- This part turns the foot of a walking exoskeleton about the ankle.
- Datum: ankle axis; x forward, y up; z = 0 is the hub's shoulder, z outward.
- Hub: 16 mm post through the part, six M3 screws on a 28 mm circle.
- Drive: a 12 mm pin pressed in at radius 45, 9° above +x. Two links push it with up to 2.35 kN, centred on z = 6.
- Stops: a second 12 mm pin at radius 45, at 169°, runs between two buffers.
- Foot bracket: flat against z = 0, with M5 screws from outside at x ±12, y -70 and -83. Two steel bushes, 10 mm across and 2.8 mm proud, stand round the screws at (-12, -70) and (12, -83).
- Loads: 60 N m peak about the axis; 1,250 N of weight, 104 mm inboard of z = 6.
- A cover's slot leaves z -8 to 13.
- 120 a year: 60 right, and 60 left, with pins and stops mirrored in x but the bushes in the same places.

Everything here lies in one plane, so the part is a flat plate milled from 7075, 12 mm thick, which stays 1 mm inside the cover's slot.

On the left leg the two pins are mirrored, but the bushes are not. If the plate looks the same from both faces, turning it over serves the other leg. So all four foot holes get a 10 mm seat, 3 mm deep, on both faces: outside they take the screw heads, inside the steel bushes. The bushes lie 27.3 mm apart and carry 60 N m as 2.2 kN each, which leaves the screws only to clamp.

The two eyes leave about 3.5 mm round the pressed pins. Below the hub the plate is 38 mm wide: 60 N m on 12 x 38² / 6 = 2,890 mm³ gives 21 MPa. It widens to 50 mm at the foot screws and runs on to y = -118. The weight bends it sideways with 1,250 N x 104 mm = 130 N m; on 38 x 12² / 6 = 912 mm³ that is 143 MPa, so the thickness matters more than the width.

The model, in CadQuery:

```python
"""Ankle crank. Here z = 0 is the middle of the plate's thickness; the hub's shoulder lies at z = -6."""

import math
import cadquery as cq


def sin(degrees):
    return math.sin(math.radians(degrees))


def cos(degrees):
    return math.cos(math.radians(degrees))


def polar(radius, degrees):
    return (radius * cos(degrees), radius * sin(degrees))


def turned(point, degrees):
    return (point[0] * cos(degrees) - point[1] * sin(degrees), point[0] * sin(degrees) + point[1] * cos(degrees), *point[2:])


def grid(xs, ys):
    return [(x, y) for x in xs for y in ys]


CRANK, CRANK_T, CRANK_EYE = 45, 12, 19
CRANK_ANGLE = {"hip": 30, "knee": 48, "ankle": 9}
STRIKER_ANGLE = 169
INNER_HOLES = [polar(14, 60 * k) for k in range(6)]
HUB_POST = 16
STOP_D = 12
ANKLE_HOLES, ANKLE_SEAT = grid((-12, 12), (-70, -83)), (10, 3)  # the crank's seats take the screws' heads outside, and the shear bushes inside
CLEARANCE = {3: 3.4, 4: 4.5, 5: 5.5, 6: 6.6}


def rounding(before, corner, after):
    """Start, middle and end of the arc that rounds a corner (x, y, radius)."""
    a, p, b = (cq.Vector(q[0], q[1], 0) for q in (before, corner, after))
    radius = corner[2]
    u, v = (a - p).normalized(), (b - p).normalized()
    half = u.getAngle(v) / 2
    run = radius / math.tan(half)
    arc = (p + u * run, p + (u + v).normalized() * (radius / math.sin(half) - radius), p + v * run)
    return [(q.x, q.y) for q in arc]


def outline(*corners):
    """A closed outline through corners (x, y, radius)."""
    arcs = [rounding(corners[k - 1], c, corners[(k + 1) % len(corners)]) for k, c in enumerate(corners)]
    start, middle, end = arcs[0]
    sketch = cq.Workplane("XY").moveTo(*start).threePointArc(middle, end)
    for start, middle, end in arcs[1:]:
        sketch = sketch.lineTo(*start).threePointArc(middle, end)
    return sketch.close()


def lever_corners(angle):
    """A lever out to an eye on the crank circle, as corners of an outline that runs anticlockwise."""
    tip = CRANK + CRANK_EYE / 2
    return [turned(p, angle) for p in ((tip, -8.7, 9.4), (tip, 8.7, 9.4))]


angle = CRANK_ANGLE["ankle"]
side = [(21, -118, 3), (21, -102, 4), (25, -98, 3), (25, -59, 3), (19, -53, 4)]
crank = outline(
    *side,
    (19, -12, 8),
    *lever_corners(angle),
    (16, 16, 8),
    (0, 24, 18),
    (-16, 17, 8),
    *lever_corners(STRIKER_ANGLE),
    (-19, -10, 8),
    *[(-x, y, r) for x, y, r in side[::-1]],
).extrude(CRANK_T / 2, both=True)

# hub post and eyes, with 90 degree lead-ins on both faces
crank = (
    crank.faces(">Z").workplane(origin=(0, 0, 0))
    .hole(HUB_POST)
    .pushPoints([polar(CRANK, a) for a in (angle, STRIKER_ANGLE)])
    .hole(STOP_D)
)
crank = crank.edges("%CIRCLE").filter(lambda e: e.IsClosed()).chamfer(0.4)

# screw holes, the ankle's with seats on both faces
crank = (
    crank.faces(">Z").workplane(origin=(0, 0, 0))
    .pushPoints(INNER_HOLES)
    .hole(CLEARANCE[3])
    .pushPoints(ANKLE_HOLES)
    .cboreHole(CLEARANCE[5], *ANKLE_SEAT)
    .pushPoints(grid((-21.5, 21.5), (-64, -76.5, -89)))
    .hole(2.5)
)
seats = (
    cq.Workplane("XY")
    .workplane(offset=-CRANK_T / 2)
    .pushPoints(ANKLE_HOLES)
    .circle(ANKLE_SEAT[0] / 2)
    .extrude(ANKLE_SEAT[1])
)

result = crank.cut(seats)
```
